The fork of a robot wrist holds the tool's swinging body between two reducers. The datum is where the bend axis crosses the forearm's axis; x points to the tool.

- Forearm face at x = −135 mm: 84 mm bore, M5 threads at (±48, ±46.5), 4 mm pins at (±48, 0), outside 108 x 104 mm.
- Swinging body: 44 mm wide, 48 mm radius. Its neck, 41 mm thick, folds to ±135°. It carries a 63 mm tool flange, whose back lies 92 mm from the datum and has a 0.5 mm chamfer.
- Reducers on the bend axis, one per side: 90 mm rings whose inner faces lie 27 and 30 mm from the datum, twelve places for M3 screws on an 84 mm circle, 70 mm outputs.
- Cross shafts at x = −85 mm, one per side, on bearings of 28 and 24 mm outside diameter, each joined to its reducer by a belt on the outside. A gear of 53.5 mm diameter turns there, in grease, between the sides. The rim of its back, 44 mm across, lies 28 mm from the middle, or 28.3 mm with the thinnest shim.
- Peak torque: 60 N m about the bend axis, 80 N m about the forearm.
- 150 a year.

Bearing and reducer seats on both sides must line up, so the fork is one piece, milled from 7075-T6. This strong alloy allows a wall of only 7 mm round the 90 mm seats, within cheeks of 52 mm radius.

The slot is 45 mm wide, 0.5 mm clear of the body on each side. Its floor lies at x = −49, 1 mm behind the body. Beyond 18 mm either side of the middle it falls away at 45°, and the neck folds to 135° with about 1.4 mm to spare. The tool flange comes closer still: its rim then passes 1.1 mm from the outside of the fork, which is 84 mm high there.

Those slopes come close to the gear room behind them. A square-ended pocket would break through, so the room narrows in three steps, 56, 45 and 34 mm high, which follow the round gear and leave over 6 mm of metal. Two grease threads lie in the slopes.

The room is 58 mm wide. At 56.6 mm, its 8.2 mm corners would touch the rim of the gear's back, and with the thinnest shim the gear would also rub on the side wall. The full 58 mm leaves the rim nearly 0.4 mm even then. The inner bearings begin 28.5 mm from the middle, so each stands 0.5 mm out into the room and keeps 4.5 mm of its seat.

The rear flange has a 3 mm spigot that centres the fork in the forearm. Each reducer gets ten screws, as two would lie under a belt.

The part in CadQuery (millimetres):

```python
"""Wrist fork."""

import math
import cadquery as cq

PITCH = {3: 0.5, 4: 0.7}
CLEARANCE = {5: 5.5}


def facing(z, origin=(0, 0, 0), x=None):
    """The plane of a face that looks along z."""
    return cq.Plane(origin, x or ((0, 1, 0) if abs(z[0]) == 1 else (1, 0, 0)), z)


def polar(radius, angle, x=0, y=0):
    return x + radius * math.cos(math.radians(angle)), y + radius * math.sin(math.radians(angle))


def four(a, b, x=0, y=0):
    return [(x + a, y - b), (x + a, y + b), (x - a, y + b), (x - a, y - b)]


def spin(profile, at, points):
    """Revolves corners (diameter, z) about the z of a plane, at each of its points."""
    solid = cq.Workplane("XZ").polyline([(d / 2, z) for d, z in profile]).close().revolve(360, (0, 0), (0, 1)).val()
    return cq.Workplane(at).pushPoints(points).eachpoint(lambda loc: solid.moved(loc), True)


def hole_cutters(at, points, steps, above=0.5):
    """Drills of stepped (diameter, depth), widest first, with a conical tip."""
    profile, low = [(0, above)], above
    for d, depth in steps:
        profile += [(d, low), (d, -depth)]
        low = -depth
    profile.append((0, low - d / 2 * math.tan(math.radians(20))))
    return spin(profile, at, points)


def tapped(at, points, m, depth, pitch=0):
    pitch = pitch or PITCH[m]
    return hole_cutters(at, points, [(m, depth), (round(m - pitch, 1), depth + 2 * pitch)])


def clearance(at, points, m, depth):
    return hole_cutters(at, points, [(CLEARANCE[m], depth + 1)])


def reamed(at, points, d, depth):
    return hole_cutters(at, points, [(d, depth), (d - 0.2, depth + 1)])


def jig_reamed(at, points, d, depth):
    return hole_cutters(at, points, [(d, depth + 0.5)])


def pocket(at, d, depth):
    return cq.Workplane(at).circle(d / 2).extrude(-depth)


def seat(at, d, depth, lead):
    """A round pocket with a chamfer at its mouth."""
    return spin([(0, -depth), (d, -depth), (d, -lead), (d + 2 * lead, 0), (0, 0)], at, [(0, 0)])


Y = (0, 1, 0)
Z = (0, 0, 1)
NX, NY, NZ = (-1, 0, 0), (0, -1, 0), (0, 0, -1)
PRESS = 0.011  # the middle of m5 on a shaft and of M7 in a housing
LARGE_BORE_PLAY = 0.08  # in a large pilot that is milled: of a reducer, a clamped bearing or a wrist piece
PIN_D, PIN_L = 4, 12  # small dowels
GREASE_PLUG = (8, 1, 8)  # DIN 906: thread, pitch, length
SHAFT_SEAT_D = 28 - PRESS  # for a 6902 bearing
CROSS_SEAL = (18, 24, 3)
SMALL_CIRCLIP_GROOVE = (29.4, 1.3)
IDLER_THROW = 1.5

WRIST_W, WRIST_R, FORK_HALF_W, FORK_HALF_H, SLOT_HALF = 108, 52, 46.5, 42, 22.5
CROSS_X = -85  # the axis of the two short shafts behind the swing body
IDLER = (36, 16.6)  # from that axis
BEND_SEAT, TWIST_SEAT = 27, 30
UNIT_D = 90
UNIT_OUTPUT_D = 70
UNIT_POINTS = [(x, y) for x, y in (polar(84 / 2, (k + 0.5) * 360 / 12) for k in range(12)) if x > -40]
FORK_X, FORK_FLANGE_T, FORK_SPIGOT = -135, 14, (84, 3)
FORK_POINTS = four(48, 46.5)
FORK_BLEND = 30
BLEND_X = -math.sqrt((WRIST_R + FORK_BLEND) ** 2 - (FORK_HALF_H + FORK_BLEND) ** 2)
CHEEK_START = FORK_X + FORK_FLANGE_T
SLOT_X, SLOT_FLAT = -49, 18
BEVEL_ROOM = [(56, CROSS_X + 16), (45, CROSS_X + 21.5), (34, CROSS_X + 27.5)]
BEVEL_ROOM_W = 58  # its corners clear the rim of the large gear's back, even with the thinnest shim
SHAFT_BEARINGS = (28.5, 36.5)
SHAFT_CLIP = 43.5
CHEEK_POINTS = [(-44, 35), (-44, -35), (-113, 34), (-113, -34)]
FORK_DOWELS = [(48, 0), (-48, 0)]
STRAP_POINTS = [(0, 33), (0, -33)]

# the cheeks, with the slot between them
reach = 2 * WRIST_R
slot = [(SLOT_X, SLOT_FLAT), (SLOT_X, -SLOT_FLAT), (SLOT_X - 30, -SLOT_FLAT - 30), (SLOT_X - 30, -reach), (reach, -reach), (reach, reach), (SLOT_X - 30, reach), (SLOT_X - 30, SLOT_FLAT + 30)]
blend_share = WRIST_R / (WRIST_R + FORK_BLEND)
blend_end = (BLEND_X * blend_share, (FORK_HALF_H + FORK_BLEND) * blend_share)
fork = (
    cq.Workplane("XZ")
    .moveTo(CHEEK_START, -FORK_HALF_H)
    .lineTo(BLEND_X, -FORK_HALF_H)
    .tangentArcPoint((blend_end[0], -blend_end[1]), relative=False)
    .threePointArc((WRIST_R, 0), blend_end)
    .tangentArcPoint((BLEND_X, FORK_HALF_H), relative=False)
    .lineTo(CHEEK_START, FORK_HALF_H)
    .close()
    .extrude(FORK_HALF_W, both=True)
    .cut(cq.Workplane("XZ").polyline(slot).close().extrude(SLOT_HALF, both=True))
)

# the flange and its spigot
flange = cq.Workplane("YZ", origin=(FORK_X, 0, 0)).rect(WRIST_W, 2 * WRIST_R).extrude(FORK_FLANGE_T).edges("|X").fillet(5)
spigot = (
    cq.Workplane("YZ", origin=(FORK_X - FORK_SPIGOT[1], 0, 0))
    .circle((FORK_SPIGOT[0] - LARGE_BORE_PLAY) / 2)
    .extrude(FORK_SPIGOT[1])
    .faces("<X")
    .edges()
    .chamfer(0.5)
)
fork = fork.union(flange).union(spigot)

# room for the mitre gears
top = FORK_X - FORK_SPIGOT[1]
for height, floor_x in BEVEL_ROOM:
    room = cq.Workplane("YZ", origin=(top, 0, 0)).rect(BEVEL_ROOM_W, height).extrude(floor_x - top).edges("|X").fillet(8.2)
    fork = fork.cut(room)
    top = floor_x

# flange screws and dowels
rear = facing(NX, (FORK_X, 0, 0))
fork = fork.cut(clearance(rear, FORK_POINTS, 5, FORK_FLANGE_T))
fork = fork.cut(reamed(rear, FORK_DOWELS, PIN_D, PIN_L / 2 + 1))

# fork plate screws
for way in (Z, NZ):
    fork = fork.cut(tapped(facing(way, (CHEEK_START + 10, 0, way[2] * FORK_HALF_H)), [(0, 0)], 4, 8))

for way, unit_seat in ((NY, BEND_SEAT), (Y, TWIST_SEAT)):
    side = way[1]
    cheek = facing(way, (0, side * FORK_HALF_W, 0))
    floor = facing(way, (0, side * unit_seat, 0))
    shaft = facing(way, (CROSS_X, side * FORK_HALF_W, 0))
    strap = facing(way, (FORK_X + FORK_FLANGE_T / 2, side * WRIST_W / 2, 0))  # a bright plate on each side of the flange
    for cutter in (
        # reducer seat H7
        seat(cheek, UNIT_D, FORK_HALF_W - unit_seat, 0.5),
        # room for its output
        pocket(floor, UNIT_OUTPUT_D + 7, unit_seat - SLOT_HALF + 0.5),
        # shaft bearing seat M7
        seat(shaft, SHAFT_SEAT_D, FORK_HALF_W - SHAFT_BEARINGS[1], 0.3),
        # seal and inner bearing seat H7
        pocket(facing(way, (CROSS_X, side * SHAFT_BEARINGS[1], 0)), CROSS_SEAL[1], SHAFT_BEARINGS[1] - SHAFT_BEARINGS[0] + 1),
        # reducer screws
        tapped(floor, UNIT_POINTS, 3, unit_seat - SLOT_HALF + 1),
        # idler screw
        tapped(shaft, [(IDLER[0] - IDLER_THROW, IDLER[1])], 3, 10),
        # cover screws
        tapped(cheek, CHEEK_POINTS, 4, 11),
        # flange plate screws
        tapped(strap, STRAP_POINTS, 4, 8),
    ):
        fork = fork.cut(cutter)

# grease fill and vent
for side in (1, -1):
    along = 12 + 6 / math.sqrt(2)
    slant = facing((1, 0, side), (SLOT_X - along, 0, side * (SLOT_FLAT + along)), (0, side, 0))
    fork = fork.cut(tapped(slant, [(0, 0)], GREASE_PLUG[0], 16, pitch=GREASE_PLUG[1]))

# zero gauge: one on each side of a joint; a two-pin gauge enters both only at the axis's zero
fork = fork.cut(jig_reamed(facing(Z, (FORK_X + FORK_FLANGE_T / 2, 0, WRIST_R)), [(0, 0)], PIN_D, 5))

# circlip grooves
groove_d, groove_w = SMALL_CIRCLIP_GROOVE
for way in (NY, Y):
    fork = fork.cut(cq.Workplane(facing(way, (CROSS_X, way[1] * SHAFT_CLIP, 0))).circle(groove_d / 2).extrude(groove_w))

result = fork
```
